Inside the hull of a tracked robot, a cross wall must take the thrust of the actuator that lifts its snow blower: 2,000 N, square to the wall. The hull's inner faces are 270 mm apart and its floor lies 66 mm above the ground, with 5 mm radii in the corners. The actuator's pin is held by two steel lugs, 6 mm thick, centred 13.5 mm either side of the middle and 113 mm above the ground; each has a tenon 16 mm high for locating it. Motor leads up to 9 mm thick pass on both sides in 25 mm grommets. An electronics tray above reaches down to 176 mm over the ground. The hull may be damp. Yearly need: 3,000.

Bending under the thrust sets the thickness. I treat the wall as a beam held at both hull sides and ignore the help of the floor weld: 2,000 N × 270 mm / 8 = 67.5 N m. Through the lug slots, 88 mm of height remains. At 6 mm thick, that gives 67,500 / (88 × 6² / 6) = 128 MPa, against 235 MPa for S235. At 4 mm it would be 288 MPa.

The wall is laser-cut, welded into the hull and coated with it. Its top is at 170 mm, 6 mm below the tray's edges. Two slots of 6.2 × 16.2 mm take the lugs' tenons, so the lugs place themselves for welding. The 25 mm lead holes sit 66 mm from the middle, close to the quarter points, where the bending moment passes through zero. The lower corners are cut off by 5 mm to clear the hull's radii.

The model, in CadQuery:

```python
"""Bulkhead, drawn lying flat: x runs across the hull from its middle, y is the height above the ground, z the thickness."""

import cadquery as cq

SIDES = (-1, 1)
AXLE_Z = 113
HULL_X = 139
HULL_T = 4
HULL_Z = (62, 272)
HULL_IN, FLOOR = HULL_X - HULL_T, HULL_Z[0] + HULL_T
BULKHEAD_T = 6
TRAY_Z = 200
PORT_D = 25
LUG_T = 6
CLEVIS = 10.5
TENON_W = 16
TENON_PLAY = 0.2


def both(half):
    """A symmetric outline from its right half."""
    return [*half, *[(-x, y) for x, y in reversed(half)]]


def cross_wall(top):
    """Outline of a wall that stands in the hull, with its corners cut to clear the bends."""
    return both([(HULL_IN, top), (HULL_IN, FLOOR + 5), (HULL_IN - 5, FLOOR)])


BULKHEAD_PORTS = [(-66, 112), (66, 112)]

wall = (
    cq.Workplane("XY")
    .polyline(cross_wall(TRAY_Z - 30))
    .close()
    .pushPoints(BULKHEAD_PORTS)
    .circle(PORT_D / 2)
    .pushPoints([(s * (CLEVIS + LUG_T / 2), AXLE_Z) for s in SIDES])
    .rect(LUG_T + TENON_PLAY, TENON_W + TENON_PLAY)
    .extrude(BULKHEAD_T)
)

result = wall
```
